A soft mouthpiece for a bottle that people drink from upright.

- Datum: lid's lower edge on the axis; front is −y.
- It mounts in a rigid 2 mm roof that slopes 5° down to the front. Port: 13 mm across at the top, narrowing 6° a side, centred at y −6.2, z 26.0. A ring wall round it has a 20.8 mm bore, centred at y −4.2. The joint must seal and come apart by hand.
- Straw: 8 mm outside, upright at y −6, top at z 38; held and sealed by the spout.
- The shut cover leaves room up to z 53.5 at y −7.5. A cone on it enters the spout at y −8, z 52.6: 8.2 mm across at that level, 5.6 mm across 2.2 mm lower, ending 3 mm down. It leans forward along the cover's arc: its middle is at y −9.1 where it is 5.6 mm across, and at y −9.4 at its end. This must shut the outlet.
- Bitten, sucked and washed at 60 °C; food contact.
- 300,000 a year.

Bite, seal and assembly all want something soft, so it is liquid silicone, moulded and post-cured.

The outside tapers from 20.4 mm at the foot to 13 mm at the tip, with a rounded edge for the lips. Below the foot, a neck 0.3 mm a side larger than the port fills it, and a 15.4 mm brim hooks underneath. The neck is 0.4 mm shorter than the roof is thick, so foot and brim nip the roof. The brim's nose tapers to find the port.

The straw's socket is 7.4 mm, which stretches 0.3 mm a side on the straw. The straw also stands inside neck and brim and keeps them from collapsing out of the port.

A channel leads on to a 5.6 mm outlet. Just under the tip it widens into a hollow, which leaves a lip only 0.7 mm thick. The cover's cone folds this thin lip inward and seals on it with less force than on a solid tip, which would push the cover up. But the cone leans forward and the hollow does not: at the front, 2.3 mm below the tip, the cone also runs up to 0.8 mm into the hollow's thick wall. The soft tip gives way there, which adds to the force on the cover; that force is still to be measured.

CAD program (FreeCAD, mm):

```python
"""Spout."""

import math
import FreeCAD as App
import Part
from FreeCAD import Vector

RIM_Z = 209
LID_Z = 194.5
WALL = 2
DRAFT = 1
DECK_Z = 24.4
SLOPE = 5
DECK = App.Placement(Vector(0, 0, DECK_Z), App.Rotation(Vector(1, 0, 0), SLOPE))
UP = DECK.Rotation.multVec(Vector(0, 0, 1))
RING_H = 2.3
GASKET_T = 3
SQUEEZE = 0.6
FLANGE_Z = RIM_Z - LID_Z + GASKET_T - SQUEEZE
CARRIER_TOP = RING_H - 0.2
SPOUT_Y, SPOUT_R, TIP_Y, TIP_R, TIP_Z, OUTLET_R = -4, 10.2, -8, 6.5, 52.6, 2.8
STRAW_Y = -6
STRAW_TOP = 38
CHANNEL_R = 3.3
SPOUT_FOOT, PORT = (DECK.multVec(Vector(0, y, CARRIER_TOP)) for y in (SPOUT_Y, STRAW_Y))
TIP = Vector(0, TIP_Y, TIP_Z)
PORT_R, BRIM_R, BRIM_H, NIP = 6.5, 7.7, 3, 0.4  # the port lies off the ring wall's middle, so the spout buttons in one way only
HOLLOW_R, HOLLOW_H, SKIN = 4.2, 2.8, 0.7  # a hollow in the spout's tip leaves a soft lip round the outlet
THROAT = TIP + DECK.Rotation.multVec(Vector(0, 1.55, -SKIN))  # the channel's upper end
STRAW_D = 8
STRETCH = 0.3


def circle(radius, centre, rotation):
    edge = Part.makeCircle(radius)
    edge.Placement = App.Placement(centre, rotation)
    return Part.Wire([edge])


def taper(radius, height, angle, top):
    """Cone that narrows downwards from top, square to the deck."""
    end = radius - height * math.tan(math.radians(angle))
    return Part.makeCone(radius, end, height, top, UP * -1)


spout = Part.makeLoft(
    [circle(SPOUT_R, SPOUT_FOOT, DECK.Rotation), circle(TIP_R, TIP, DECK.Rotation)], True
)
tip_face = max(spout.Faces, key=lambda f: f.CenterOfMass.z)
spout = spout.makeFillet(2.2, tip_face.Edges)

# Neck, and a brim whose nose enters the port; the straw inside keeps them from collapsing
neck = taper(PORT_R + STRETCH, WALL, SLOPE + DRAFT, PORT)
brim = taper(BRIM_R, BRIM_H, 35, PORT + UP * (NIP - WALL))
straw = Part.makeCylinder(
    STRAW_D / 2 - STRETCH, STRAW_TOP - FLANGE_Z, Vector(0, STRAW_Y, FLANGE_Z)
)
spout = spout.fuse(neck).fuse(brim).cut(straw).removeSplitter()
nose = min(spout.Faces, key=lambda f: f.CenterOfMass.z)
spout = spout.makeChamfer(0.6, [e for e in nose.Edges if isinstance(e.Curve, Part.Ellipse)])

# Channel, and the hollow and outlet in the tip
channel = Part.makeLoft(
    [
        circle(CHANNEL_R, Vector(0, STRAW_Y, STRAW_TOP), App.Rotation()),
        circle(OUTLET_R, THROAT, DECK.Rotation),
    ],
    True,
)
hollow = taper(HOLLOW_R, HOLLOW_H, 30, TIP - UP * SKIN)
outlet = Part.makeCylinder(OUTLET_R, SKIN, TIP, UP * -1)

result = spout.cut(channel).cut(hollow).cut(outlet).removeSplitter()
Part.show(result)
```
